Please design the outer lid of a spray gun's paint cup. A soft polythene plug does the sealing; the lid gives it a stiff, solvent-proof shell and a grip for a gloved hand.

Measure up from the plane of the cup's rim, which is 83 mm outside and 81.2 mm inside. The plug has a flange 81.4 mm across, from 0.25 to 5 mm, which the lid must hold for good. Below the flange its skirt, 78.1 mm across, hangs into the cup. The plug has its own small air hole 30 mm off centre. Air must get in through the lid as paint is used, but a splash coming up through the plug should not fly straight out.

The painter twists and pulls the lid off at each filling, with perhaps 30 N. The gun is held in the hand, so weight counts. 30,000 a year.

A shallow round shell at this volume is a press job: blanked and drawn from 0.8 mm 3003 aluminium, which is soft enough to roll afterwards.

The outside is 83 mm, level with the cup's rim. The crown rises to 10.5 mm, which in the middle leaves nearly 5 mm of room above the level of the plug's flange for splashes to lose their speed. The only opening is a 1.6 mm hole in the centre, 30 mm away from the plug's own hole.

The lower edge is rolled inwards round the plug to a 78.4 mm mouth. That catches the flange by 1.5 mm all round and clears the skirt. The rolled bead has a 2.5 mm outer radius and dips 0.55 mm below the rim plane, so it nests on the rim's inner edge and centres itself.

For grip, 120 flutes 0.25 mm deep are knurled round the edge, leaving 0.55 mm of metal.

The part in FreeCAD (millimetres):

```python
"""Lid."""

import FreeCAD as App
import Part
from FreeCAD import Vector

LEAD = 3  # the mouth's cutter reaches this far above and below the rim plane
BAND_R = 41.5
LID_WALL, LID_MOUTH, VENT = 0.8, 78.4, 1.6
LID = [(0, 10.5, 0), (21, 10.5, 100), (BAND_R, 6.3, 3.5), (BAND_R, -0.55, 2.5)]  # its rolled bead lies on the cup's rim
FLUTE_COUNT, FLUTE_CUTTER, FLUTE_DEPTH = 120, 1.5, 0.25


def flute_circle(d):
    return d / 2 + FLUTE_CUTTER / 2 - FLUTE_DEPTH


def drawn_form(corners, inset=0):
    """The solid that a drawn shell's outside, or its inside, lies on."""
    top, bottom = corners[0][1], corners[-1][1]
    points = [Vector(x, 0, z) for x, z, _ in corners] + [Vector(0, 0, bottom)]
    sides = [(b - a).normalize() for a, b in zip(points, points[1:])]
    normals = [Vector(-s.z, 0, s.x) for s in sides]  # outward

    first = last = Vector(0, 0, top - inset)
    profile = []
    for point, (_, _, radius), n1, n2 in zip(points[1:], corners[1:], normals, normals[1:]):
        center = point - (n1 + n2) * (radius / (1 + n1.dot(n2)))
        start, middle, end = [
            center + n * (radius - inset) for n in (n1, (n1 + n2).normalize(), n2)
        ]
        profile.append(Part.LineSegment(last, start).toShape())
        profile.append(Part.Arc(start, middle, end).toShape())
        last = end
    foot = Vector(0, 0, bottom + inset)
    profile.append(Part.LineSegment(last, foot).toShape())
    profile.append(Part.LineSegment(foot, first).toShape())
    return Part.Face(Part.Wire(profile)).revolve(Vector(0, 0, 0), Vector(0, 0, 1), 360)


mouth = Part.makeCylinder(LID_MOUTH / 2, 2 * LEAD, Vector(0, 0, -LEAD))
vent = Part.makeCylinder(VENT / 2, LID[0][1])
flute = Part.makeCylinder(FLUTE_CUTTER / 2, LID[0][1], Vector(flute_circle(2 * BAND_R), 0, 0))
flutes = [
    flute.rotated(Vector(0, 0, 0), Vector(0, 0, 1), i * 360 / FLUTE_COUNT)
    for i in range(FLUTE_COUNT)
]

lid = drawn_form(LID).cut(drawn_form(LID, LID_WALL)).cut(mouth).cut(vent).cut(flutes)

result = lid
Part.show(result)
```
